The stator of a 750 W servo motor, with field changes at 250 Hz and at most 500 Hz, needs an outer iron ring that closes the magnetic path between twelve separate teeth. The ring is 40 mm long and is made as a stack of equal sheets, 80 to a motor and 160,000 a year. From the motor's axis, the teeth are 6 mm wide, stand every 30 degrees and end on a 67 mm circle; the coils on them, wrapped in 0.2 mm slot paper, have flat outer faces at 32.4 mm over the paper, and the ring is pushed over both from one end. It then goes into a heated aluminium frame bored to 73 mm, which must hold it when warm and keep it from turning; the frame's wall has lengthwise cast grooves, which widen from 5.4 mm diameter at one end of the ring to 6.2 mm at the other, centred on a 69.2 mm circle, one of them 31 degrees from a tooth.

Forty millimetres in 80 sheets is 0.5 mm each. M400-50A in that thickness keeps eddy losses moderate at 250 Hz, and at this number a compound die stamps outside and inside in one stroke.

The inside is a twelve-sided opening, 64.8 mm across its flats, so each coil's flat back meets a flat. Twelve notches 6 mm wide take the tooth ends. They lie on a 66.96 mm circle, 0.04 mm under the teeth, so the joint is pressed tight and has hardly any air gap.

A tooth's flux splits both ways in the ring, so half a tooth's width, 3 mm, is enough iron. The thinnest places, at the corners of the opening, have just that.

The outside is 73.09 mm, 0.09 mm over the frame's bore, for the shrink fit. One round nose stands out about 0.55 mm into a frame groove. At 5 mm diameter it has about 0.3 mm of play each way in the groove's narrow end, so it sets the angle to about half a degree, and it stops the stack from turning.

The model, in CadQuery:

```python
"""Yoke lamination."""

import math
import cadquery as cq

STACK_PRESS = 0.04
SHRINK = 0.09  # of the stator in the heated frame
CORNER_ANGLES = (45, 135, 225, 315)
STATOR_D = 73
SHEET_T = 0.5
SLOTS = 12
TOOTH_W = 6
SLOT_FLOOR = 32.4
STAR_D = 67
FLUTE_D = 5
FLUTE_PCD = 69.2
FLUTE_ANGLES = [corner + side * 14 for corner in CORNER_ANGLES for side in (-1, 1)]


def on_circle(diameter, angles):
    return [(diameter / 2 * math.cos(math.radians(a)), diameter / 2 * math.sin(math.radians(a))) for a in angles]


def tooth_bars(d):
    bars = (
        cq.Workplane("XY")
        .polarArray(d / 4, 0, 360, SLOTS)
        .box(d / 2, TOOTH_W, SHEET_T, centered=(True, True, False))
    )
    return bars.intersect(cq.Workplane("XY").circle(d / 2).extrude(SHEET_T))


flutes = (
    cq.Workplane("XY")
    .pushPoints(on_circle(FLUTE_PCD, FLUTE_ANGLES[:1]))
    .circle(FLUTE_D / 2)
    .extrude(SHEET_T)
)

slot_floors = (
    cq.Workplane("XY")
    .polygon(SLOTS, 2 * SLOT_FLOOR / math.cos(math.pi / SLOTS))
    .extrude(SHEET_T)
    .rotate((0, 0, 0), (0, 0, 1), 180 / SLOTS)
)

result = (
    cq.Workplane("XY")
    .circle((STATOR_D + SHRINK) / 2)
    .extrude(SHEET_T)
    .union(flutes)
    .cut(slot_floors)
    .cut(tooth_bars(STAR_D - STACK_PRESS))
)
```
